A small servo stands against a wall of a printed palm, and one of these at each end must hold it there. Distances count from the servo's back, which touches the wall.

- The servo is 10 mm thick and 30 mm long, with R1 corners. It stalls at 0.54 N m about an axis parallel to the wall's face and square to the servo's length.
- The wall is 2.7 mm thick. Behind it a slot, 9.4 mm high and open at the end, runs from 2.7 to 5.4 mm, and reaches 6.7 mm in from the servo's end.
- A clearance hole for an M2 screw comes into the slot from the back of the hand, 3.5 mm in from the servo's end and 2 mm below the slot's middle.
- Servo and pocket vary by some tenths, which must be taken up.
- 200 a year, preferably one part for both ends.

The shape that reaches round servo and wall is a C, and 200 a year suits laser-cut strip, bent twice. It is 304 stainless, 1.5 mm thick and 9 mm wide.

The toe reaches 9.5 mm over the servo's front. The foot is tapped M2, and a screw from the back draws it away from the wall; 0.6 mm of room on each side of the foot takes up the variation. The inside span is 10 + 2.7 + 0.6 = 13.3 mm.

At 0.04 N m the screw pulls 0.04 / (0.2 × 0.002) = 100 N. The stalled servo asks for about 0.54 / 0.021 = 26 N between the two toes. The pull lies 4.75 mm from the web's middle, which bends and stretches it to about 148 MPa, within 304's yield.

The inner bends are R1.5, so the web stands 0.5 mm off the servo's end to clear its R1 corner. Two tapped holes, 2 mm above and below the middle, let the same part turn over for the other end.

The model, in CadQuery:

```python
"""Servo clamp."""

import cadquery as cq

M2 = 2
SERVO_T = 10
THUMB_Y = -5
CLAMP_T, CLAMP_R, CLAMP_Z, CLAMP_TOE = 1.5, 1.5, (26.5, 35.5), 10
CLAMP_FOOT = 7
CLAMP_FOOT_Y = 3.3
CLAMP_TAPS = (4, 2)
FRONT_Y = THUMB_Y - SERVO_T / 2
CLAMP_HOLES = [(-CLAMP_TAPS[0], side * CLAMP_TAPS[1]) for side in (-1, 1)]
CLAMP_FORM = (CLAMP_FOOT_Y - FRONT_Y, CLAMP_TOE, CLAMP_Z[1] - CLAMP_Z[0], CLAMP_HOLES)


def bent_clamp(span, toe, width, holes):
    """A C of strip: its toe lies on the servo at y = 0, its web along Y, and its tapped foot beyond the span."""
    clamp = (
        cq.Workplane("XY")
        .moveTo(-toe, -CLAMP_T)
        .lineTo(-CLAMP_R, -CLAMP_T)
        .tangentArcPoint((CLAMP_T, CLAMP_R), relative=False)
        .lineTo(CLAMP_T, span - CLAMP_R)
        .tangentArcPoint((-CLAMP_R, span + CLAMP_T), relative=False)
        .lineTo(-CLAMP_FOOT, span + CLAMP_T)
        .lineTo(-CLAMP_FOOT, span)
        .lineTo(-CLAMP_R, span)
        .tangentArcPoint((0, span - CLAMP_R), relative=False)
        .lineTo(0, CLAMP_R)
        .tangentArcPoint((-CLAMP_R, 0), relative=False)
        .lineTo(-toe, 0)
        .close()
        .extrude(width / 2, both=True)
    )
    taps = (
        cq.Workplane("XZ", origin=(0, span + CLAMP_T, 0))
        .pushPoints(holes)
        .circle(M2 / 2)
        .extrude(CLAMP_T)
    )
    return clamp.cut(taps)


result = bent_clamp(*CLAMP_FORM)
```
